Four uprights carry the electronics tray, sensor deck and shell of a floor-cleaning robot above its steel frame; at 150 robots that makes 600 a year. Each stands between a 12 mm plate and a sheet-steel tray 212 mm above it, both with an 11 mm hole on the column's axis, and plastic feet and foam rings with 20.4 mm bores must slide down over it. A person leaning on the robot puts 37.5 N sideways on each column's top, and spilt water may reach it.

The 20.4 mm bores allow 20 mm bright bar, which needs no turning on its outside. Free-cutting steel suits a piece that is mostly threads. The bar is cut, faced to 212 mm, chamfered 1 mm and tapped M10, 22 mm deep, at both ends, so one screw from below and one from above hold the whole stack. Zinc plating keeps rust off.

Tightening the lower screw could turn the column, so a 6 mm cross hole 45 mm above its foot takes a pin to hold it. That hole is the weakest section. Taken as a cantilever, 37.5 N × 167 mm = 6.3 N m there. The drilled section has about 420 mm³ in its weaker direction, which gives 15 MPa, far below the steel's yield.

CAD program (CadQuery, mm):

```python
"""Column."""

import cadquery as cq

PITCH = {3: 0.5, 4: 0.7, 5: 0.8, 6: 1, 8: 1.25, 10: 1.5, 12: 1.75}  # ISO 261 coarse threads
PLATE_Z = 92
PLATE_T = 12
PLATE_TOP = PLATE_Z + PLATE_T
COLUMN_D = 20
TRAY_Z = 316


def tapped(part, face, size, depth):
    """A blind thread at its major diameter, with the core hole three pitches deeper."""
    core = round(size - PITCH[size] + 0.01, 1)
    return (
        part.faces(face)
        .workplane(origin=(0, 0, 0))
        .cboreHole(core, size, depth, depth + 3 * PITCH[size])
    )


length = TRAY_Z - PLATE_TOP
part = cq.Workplane("XY").circle(COLUMN_D / 2).extrude(length).edges("%CIRCLE").chamfer(1)
part = tapped(part, "<Z", 10, 22)
part = tapped(part, ">Z", 10, 22)

# holds it while its bolt is tightened
cross_hole = cq.Workplane("YZ").center(0, 45).circle(6 / 2).extrude(COLUMN_D / 2, both=True)

result = part.cut(cross_hole)
```
